This is the left half of a robot head's shell, 35,000 a year, which carries the head's other panels and must survive children's hands. Places are given from the tilt axis at the centre plane, as mm behind (minus is ahead) and above: the chassis offers M3 threads 80 mm out at (-46, 24) and (54, 36); clips 10 mm wide hold the face panel at (-86, -24) and (-86, 18), the crown at (-48, 63) and (22, 71) and the top at (60, 73) and (90, 73), all 77 to 82 mm out; clips 6 mm wide hold the ear panels at (-64, 2), (7, 2), (38, 4) and (74, 52), and catch 87, 88, 87 and 85 mm out. A neck ball of 74 mm radius about the axis needs an opening that leaves no room for a finger from 3 degrees down to 27 up, and at the rear, on the centre plane, a 12.6 mm projector lens sits 64 mm up and a 12 mm button 34 mm up; sound, air and lamp light pass at the ear.

Splitting the head on its centre plane lets each half leave the mould sideways, and the neck opening and both rear holes are simply halved by the seam. The skin is 3 mm ABS, white as moulded, with slight extra draft toward the seam. Plain edges would run free at the rear, about 100 mm from the nearest screw, and a child's push could step one behind the other. Three ribs inside, 1.3 mm thick at the tip, therefore reach 7 mm past the seam and stand 0.4 mm behind the right half's skin: one at the chin, and two at the rear, 5 and 47 mm above the tilt axis, clear of both holes. Since the mould draws sideways, they can't end short, and run on until the skin takes them in near the cheek. A quarter of a degree of draft a side keeps them to about 2 mm there, to limit sink marks on the white skin. These keep only the right half from being pushed in. The designer of the right half, otherwise a mirror image, is therefore asked for three such ribs behind this half's skin, set 4 mm farther back at the chin and 4 mm higher at the rear, so that they pass beside these and also clear the holes.

Panels have to sit flush, so their edges lie on a ledge sunk 1.5 mm into the wall. Six lips, 18 mm wide and 1.6 mm thick at the edge, take the clips of face, crown and top. The ear clips pass through slots in the floors of four 9 mm sockets, sunk from outside, so they need no lips inside.

Two wells, 8 mm wide, lead M3 screws to the chassis; the ear panels cover them afterwards, and no screw shows. Behind the ear, openings of 48 x 36 and 24 x 34 mm pass air, sound and light. The neck opening is a sloping oval that follows the ball.

CAD program (build123d, mm):

```python
"""Left head frame. x points out to the left, y back and z up; the tilt axis lies at y = 36, z = 800."""

import math
from bisect import bisect
from functools import cache
from build123d import *

WALL = 3
STEP = 1.5  # depth of the recess that a window or panel lies in
BOND = 0.1  # how far this half's edge stays off the centre plane
SEAM = 0.3  # play round an ear clip in its slot
HEAD_MID = [(163, 879), (156, 896), (110, 904), (50, 909), (-10, 905), (-52, 897), (-76, 886), (-83, 850), (-84, 805), (-78, 765), (-70, 737), (-52, 734), (15, 741), (85, 764), (134, 802), (155, 848)]
HEAD_SIDE = [(145, 869), (140, 884), (100, 873), (50, 864), (5, 855), (-22, 847), (-39, 836), (-50, 818), (-53, 792), (-51, 768), (-49, 744), (-30, 743), (18, 752), (80, 775), (120, 808), (136, 848)]
HEAD_BLEND = [(0, 0), (35, 0.07), (65, 0.26), (84, 0.55), (96, 0.92), (106, 1.2)]  # x, share of the way from the one to the other
HEAD_HALF = 104
CHEEK_Y, CHEEK_Z, CHEEK_R_UP, CHEEK_R_ALONG = 24, 828, 230, 900
NECK_Y, TILT_Z = 36, 800
BALL_OPENING = (61.5, 65.5)
BALL_SLOPE = 21
VISOR = [(79, 750, 22), (91, 806, 150), (85, 856, 0), (85, 940, 0)]  # x, z, corner radius of the opening in the head's frame
HEAD_OPENING = [(-120, 740), (-48, 740), (-36, 790), (100, 850), (190, 892), (190, 950), (-120, 950)]  # its side view
EAR_LIGHT = [(-36, 757, 7), (-43, 808, 45), (-18, 835, 30), (126, 871, 4), (109, 815, 60), (50, 772, 120)]  # y, z, corner radius
EAR_Y, EAR_Z = 10, 802
PROJECTOR_Z = 864
BUTTON_Z = 834
CLIP_T = 1.9
LIP_T = 1.6
PANEL_CLIP_W, EAR_CLIP_W, EAR_CLIP_L, EAR_SOCKET_D = 10, 6, 14, 9
VISOR_LIPS, CROWN_LIPS, TOP_LIPS = [(77.5, -50, 776), (82, -50, 818)], [(79, -12, 863), (79, 58, 871)], [(79, 96, 873), (79, 126, 873)]
GRILLE_LIPS, LIGHT_LIPS = [(-27.5, 802), (42.8, 802)], [(74, 804), (110, 852)]  # y, z: the front one, the rear one
CHASSIS_X = 80
FRAME_SCREWS = [(-10, 824), (90, 836)]  # y, z
FINGER_T, FINGER_W, FINGER_L, FINGER_PLAY = 1.3, 5, 7, 0.25  # a rib that reaches past the seam, behind the right half's skin
FINGER_CORNERS = (11, 14, 15)  # the corners of HEAD_MID that they stand at: chin, below the button, between button and projector


def curve(rows):
    """A natural cubic spline through rows (t, value, value, ...), as a function of t."""
    ts, n = [r[0] for r in rows], len(rows)
    h = [b - a for a, b in zip(ts, ts[1:])]

    def bends(v):
        up, m = [0] * n, [0] * n
        for i in range(1, n - 1):
            pivot = 2 * (h[i - 1] + h[i]) - h[i - 1] * up[i - 1]
            up[i], m[i] = h[i] / pivot, (6 * ((v[i + 1] - v[i]) / h[i] - (v[i] - v[i - 1]) / h[i - 1]) - h[i - 1] * m[i - 1]) / pivot
        for i in range(n - 2, 0, -1):
            m[i] -= up[i] * m[i + 1]
        return m

    columns = [(v, bends(v)) for v in list(zip(*rows))[1:]]

    def at(t):
        i = min(max(bisect(ts, t) - 1, 0), n - 2)
        b = (t - ts[i]) / h[i]
        a = 1 - b
        return [a * v[i] + b * v[i + 1] + ((a**3 - a) * m[i] + (b**3 - b) * m[i + 1]) * h[i] ** 2 / 6 for v, m in columns]

    return at


def faired(corners, each, closed=True):
    """Points on the fair curve that the corners pull on, so many to each corner."""
    c = [Vector(p) for p in corners]
    c = [c[-1], *c, *c[:2]] if closed else [c[0] * 2 - c[1], *c, c[-1] * 2 - c[-2]]
    spots = [(i, k / each) for i in range(len(c) - 3) for k in range(each)] + ([] if closed else [(len(c) - 4, 1)])
    blend = lambda v, t: v[0] * (1 - t) ** 3 + v[1] * (3 * t**3 - 6 * t * t + 4) + v[2] * (-3 * t**3 + 3 * t * t + 3 * t + 1) + v[3] * t**3
    columns = list(zip(*c))
    return [Vector(*(blend(v[i:i + 4], t) * (1 / 6) for v in columns)) for i, t in spots]


def loop(points):
    return Wire([Edge.make_spline(points, periodic=True, parameters=list(range(len(points) + 1)))])


X, Y, Z = Vector(1, 0, 0), Vector(0, 1, 0), Vector(0, 0, 1)


def sewn(*parts):
    return Solid(Shell([f for part in parts for f in part.faces()])).fix()


def head_ring(x):
    share = curve([(-a, b) for a, b in HEAD_BLEND[:0:-1]] + HEAD_BLEND)(x)[0]
    return faired([(x, a[0] + (b[0] - a[0]) * share, a[1] + (b[1] - a[1]) * share) for a, b in zip(HEAD_MID, HEAD_SIDE)], 4)


def cheek_point(along, up, depth=0):
    return Vector(HEAD_HALF - up**2 / (2 * CHEEK_R_UP) - along**2 / (2 * CHEEK_R_ALONG) - depth * math.hypot(1, up / CHEEK_R_UP), CHEEK_Y + along, CHEEK_Z + up)


@cache
def beyond_cheek(depth=0):
    """All that lies outside the left cheek, or outside a face depth under it."""
    sections = []
    for along in range(-120, 161, 56):
        line = [cheek_point(along, up, depth) for up in range(-110, 91, 40)]
        sections.append(Wire([Edge.make_spline(line, parameters=list(range(len(line)))), *Wire.make_polygon([line[-1], line[-1] + X * 70, line[0] + X * 70, line[0]], close=False).edges()]))
    return Solid.make_loft(sections)


@cache
def head_body(depth=0, half=False):
    """The head as a solid, or its left half, whose skin meets the centre plane with draft."""
    reach = HEAD_HALF + 2
    rings = []
    for k in range(-12, 13):
        x = reach * math.sin(math.radians(30 + 2.5 * k if half else 5 * k)) / math.sin(math.radians(60))
        ring, ahead, under = head_ring(x), head_ring(x + 0.01), depth - half * 0.13 * max(1 - x / 22, 0) ** 2
        points = [p - (ring[(i + 1) % len(ring)] - ring[i - 1]).cross(ahead[i] - p).normalized() * under for i, p in enumerate(ring)]
        rings.append(loop([Vector(x, p.Y, p.Z) for p in points] if abs(k) == 12 else points))
    return Solid.make_loft(rings).cut(beyond_cheek(depth), beyond_cheek(depth).mirror(Plane.YZ))


SUB = Mode.SUBTRACT


def plane(origin, normal, x=None):
    normal = Vector(normal)
    return Plane(origin, x or (Y if abs(normal.X) > 0.9 else X), normal)


def outline(corners, grow=0):
    """A face through corners (u, v) or (u, v, radius), grown all round."""
    with BuildSketch() as s:
        turn = sum(a[0] * b[1] - a[1] * b[0] for a, b in zip(corners, [*corners[1:], corners[0]]))
        Polygon(*[c[:2] for c in corners][::1 if turn > 0 else -1], align=None)
        for radius in dict.fromkeys(c[2] for c in corners if c[2:] and c[2]):
            vertices = s.vertices()
            fillet([min(vertices, key=lambda v: math.dist((v.X, v.Y), c[:2])) for c in corners if radius in c[2:]], radius)
        if grow:
            offset(amount=grow, kind=Kind.INTERSECTION)
    return s.face()


def both_sides(corners):
    return [*corners, *((-c[0], *c[1:]) for c in corners[::-1])]


def oblong(u, v, w, h, r=0):
    with BuildSketch() as s:
        with Locations((u, v)):
            if 2 * r == w == h:
                Circle(r)
            elif 2 * r == min(w, h):
                SlotOverall(max(w, h), min(w, h), rotation=90 * (h > w))
            elif r:
                RectangleRounded(w, h, r)
            else:
                Rectangle(w, h)
    return s.face()


def prism(face, on, start, end):
    return Solid.extrude(on.offset(start) * face, on.z_dir * (end - start))


def block(x0, x1, y0, y1, z0, z1):
    return Solid.make_box(x1 - x0, y1 - y0, z1 - z0, Plane((x0, y0, z0)))


def cone(at, way, d, length, draft=0):
    """A round post or pin from a point, which widens by its draft."""
    if not draft:
        return Solid.make_cylinder(d / 2, length, plane(at, way))
    return Solid.make_cone(d / 2, d / 2 + length * math.tan(math.radians(draft)), length, plane(at, way))


def holes(spots, way, d, depth):
    """Holes that reach so deep to both sides of their points."""
    return [cone(Vector(p) - Vector(way) * depth, way, d, 2 * depth) for p in spots]


def common(a, b):
    return max(ShapeList(a.intersect(b)).solids(), key=lambda s: s.volume)


def wells(floors, way, within, d, hole):
    """Sunk screw seats from their floors out to the wall, and their bores."""
    tubes = [common(cone(p, way, d + 4, 140, 1), within) for p in floors]
    return tubes, [*(cone(Vector(p) + way * WALL, way, d, 140, 1) for p in floors), *(holes(floors, way, hole, WALL + 1) if hole else [])]


def rib(on, corners, thick, draft=0.6):
    """A rib through corners (x, z) of a frame. It is so thick at its highest corner, and has draft from there down."""
    top = max(z for _, z in corners)
    a, b = ([on.from_local_coords((x, s * (thick / 2 + (top - z) * math.tan(math.radians(draft))), z)) for x, z in corners] for s in (-1, 1))
    return sewn(*(Face(Wire.make_polygon(side)) for side in (a, b, *([a[k - 1], a[k], b[k], b[k - 1]] for k in range(len(a))))))


FRAME_FLOORS = [Vector(CHASSIS_X, y, z) for y, z in FRAME_SCREWS]


def side_lips(spots, way, sides=(1, -1)):
    """The frames of the clips of a panel that goes on along way."""
    return [Plane((s * x, y, z), X * s, way) for s in sides for x, y, z in spots]


def ear_lips(spots):
    return [Plane((round(cheek_point(y - CHEEK_Y, z - CHEEK_Z).X) - EAR_CLIP_L, y, z), Y * s, -X) for s, (y, z) in zip((-1, 1), spots)]


EAR_SOCKETS = [*ear_lips(GRILLE_LIPS), *ear_lips(LIGHT_LIPS)]


@cache
def head_opening(grow):
    """The opening between the two frames that visor, crown and top close."""
    return common(prism(outline(both_sides(VISOR), grow), Plane.XZ, -220, 140), prism(outline(HEAD_OPENING, grow), Plane.YZ, -120, 120))


def ear_room(grow):
    return prism(outline(EAR_LIGHT, grow), Plane.YZ, CHASSIS_X + 5, 120)


def head_ports(grow=0):
    """The opening round the neck's ball, and the holes for projector and power button"""
    rim = Face(Wire([Edge.make_ellipse(*(r + grow for r in BALL_OPENING))]))
    slot = prism(rim, Plane((0, NECK_Y, TILT_Z)).rotated((BALL_SLOPE, 0, 0)), -70, -20)
    return [slot, *(cone((0, 130, z), Y, d + 2 * grow, 40) for z, d in ((PROJECTOR_Z, 15), (BUTTON_Z, 13)))]


def seam_fingers(within):
    """They keep the right half's edge from being pushed in. The mould draws sideways, so they run on until the skin takes them in."""
    ring, near, root = head_ring(0), WALL + FINGER_PLAY, -100  # the ring has four points to each corner
    profile = [(near, -1), (near + 0.1, 3), (near + 2, FINGER_L), (near + FINGER_W, FINGER_L), (near + FINGER_W + (FINGER_L - root) / 60, root), (0, root), (0, -1)]
    frames = [Plane(ring[4 * k], X.cross(ring[4 * k + 1] - ring[4 * k - 1]), -X) for k in FINGER_CORNERS]  # x points inward, z past the seam
    return [common(rib(on, profile, FINGER_T, 0.25), within) for on in frames]


@cache
def make_left_head_frame():
    within = head_body(WALL - 0.7)
    tubes, bores = (a + b for a, b in zip(wells(FRAME_FLOORS, X, within, 8, 3.4), wells([s.origin for s in EAR_SOCKETS], X, within, EAR_SOCKET_D, 0)))
    slots = [prism(oblong(-CLIP_T / 2 - SEAM, 0, CLIP_T + 2 * SEAM, EAR_CLIP_W + 2 * SEAM), s, -WALL - 1, 1) for s in EAR_SOCKETS]
    lips = [common(rib(Plane(on.origin, on.z_dir, -X), [(0, 0), (0.4, -30), (-LIP_T - 0.4, -30), (-LIP_T, 0)], PANEL_CLIP_W + 8), within)
            for on in (*side_lips(VISOR_LIPS, Y, [1]), *side_lips(CROWN_LIPS + TOP_LIPS, -Z, [1]))]
    with BuildPart() as p:
        add(common(head_body(0, True), block(BOND, 120, -120, 200, 700, 950)))
        add(head_body(WALL, True), mode=SUB)
        add(head_opening(-4), mode=SUB)
        add(head_opening(0) - head_body(STEP), mode=SUB)
        add(ear_room(0) - head_body(STEP), mode=SUB)
        add([prism(f, Plane.YZ, 90, 120) for f in (oblong(EAR_Y - 2, EAR_Z - 8, 48, 36, 18), oblong(66, 832, 24, 34, 10))], mode=SUB)  # for air and light
        add([*tubes, *lips, *seam_fingers(within)])
        add([*bores, *slots], mode=SUB)
        add(head_ports(), mode=SUB)
    return p.part


result = make_left_head_frame()
```
